The control panel of a laboratory instrument needs a face that the user presses and wipes clean.

- It lies in a recess 1 mm deep, with a flat floor of 155 × 79 mm and corner radii of about 14.5 mm.
- Origin at the recess centre. The display's glass, 85 × 22 mm, is centred 15 mm above it and lies 4.2 mm behind the recess floor; its edges should not show.
- Four dome keys lie 22 mm below the centre, at 32 mm pitch, under 14 mm square holes in a stiff clear pane, which also covers the display. The pane's top is level with the recess floor. A light finger press must reach the domes through this piece.
- Wiped with soapy water; no water may reach the keys.
- 1,500 a year.

The face must bend over the key holes and stay closed there, so it is one film without cuts at the keys. I choose opaque polyester (PET), 0.2 mm thick: it takes repeated flexing and soapy water. A rigid plate would need moving buttons and gaps round them.

It is die-cut to 154 × 78 mm with 14 mm corners. That leaves about 0.5 mm all round in the recess for placing it by hand, and the edge lies below the surrounding surface, where a cloth doesn't lift it.

The only opening is the display window, 81 × 18 mm, centred 15 mm up. It covers 2 mm of the glass on every side and so hides the edges from in front. As the glass lies 4.2 mm behind the film, this holds up to about 25° off square (atan 2/4.2), slightly more through the pane; from further round, an edge shows, and there the need is missed. The display must get a thin matt black mask, stuck on its face, with the same 81 × 18 mm opening and reaching out past the glass's edges; the film stays as it is. The clear pane behind closes the window, with the film stuck down round it.

The part in CadQuery (millimetres):

```python
"""Overlay."""

import cadquery as cq

FILM_T = 0.2
PANEL_W = 154
PANEL_H = 78
PANEL_R = 14
LCD_V, VIEW_W, VIEW_H = 15, 81, 18


def card(w, h, r, thickness):
    return (
        cq.Workplane("XY")
        .rect(w, h)
        .extrude(thickness)
        .edges("|Z")
        .fillet(r)
    )


overlay = card(PANEL_W, PANEL_H, PANEL_R, FILM_T).cut(
    card(VIEW_W, VIEW_H, 1, FILM_T).translate((0, LCD_V, 0))
)

result = overlay
```
